On a linear module the bellows end in a fabric cuff, 0.5 mm thick, which must be clamped flat against the carriage's end face. Fitters take this joint apart each time they grease the guides.

- Datum: the carriage's centre line, and heights above the module's underside.
- M3 threads in the carriage at -68, 0 and +68 mm, height 93.
- The cuff covers heights 77 to 97. Its fabric turns outward at the bottom and fills the space up to 78.5.
- The first fold begins 3.5 mm from the carriage; folds reach up to 89.
- The side covers' lips leave 82.5 mm free on each side of the centre line.
- Load: 0.11 kg of bellows, stopped at 22 m/s², so about 2.5 N.
- Dust and chips. Two on each module, 600 a year.

With 2.5 N to hold, stiffness between the screws matters more than strength: the bar has to press the fabric evenly over 68 mm spans. A flat strip of 5052-H32, 2 mm thick, does that. With the fabric it takes 2.5 of the 3.5 mm before the first fold.

It is 160 mm long, which leaves 2.5 mm to the cover lip at each end, and 18 mm high, from 79 to 97. The lower edge stays just above the turned fabric. The three 3.4 mm holes are 4 mm below the top edge, so the screw heads stand clear above the folds and a hex key can reach them along the bellows.

The outline is cut by laser with 1.5 mm corners. Tumbling takes off the burrs that would cut the fabric, and the bar is then anodised black. There is no bend and no thread.

CAD program (CadQuery, mm):

```python
"""X bellows bar."""

import cadquery as cq

CARRIAGE_IN = 13  # top face from the unit's side
BAR_T, BAR_LOW, BAR_YS, BAR_RISE = 2, 79, (-68, 0, 68), 4  # bellows bar; its screws stand BAR_RISE above the folds

width = 188
fold_top = 89
top_half = width / 2 - CARRIAGE_IN
bar_z = fold_top + BAR_RISE

CLEARANCE = {3: 3.4, 4: 4.5, 5: 5.5, 6: 6.6, 10: 11}

# The bar lies flat, with its screws on y = 0.
low = BAR_LOW - bar_z

bar = (
    cq.Workplane("XY", origin=(0, low, 0))
    .box(2 * (top_half - 1), BAR_RISE - low, BAR_T, centered=(True, False, False))
    .edges("|Z")
    .fillet(1.5)
    .faces(">Z")
    .workplane(origin=(0, 0, BAR_T))
    .pushPoints([(y, 0) for y in BAR_YS])
    .hole(CLEARANCE[3])
)

result = bar
```
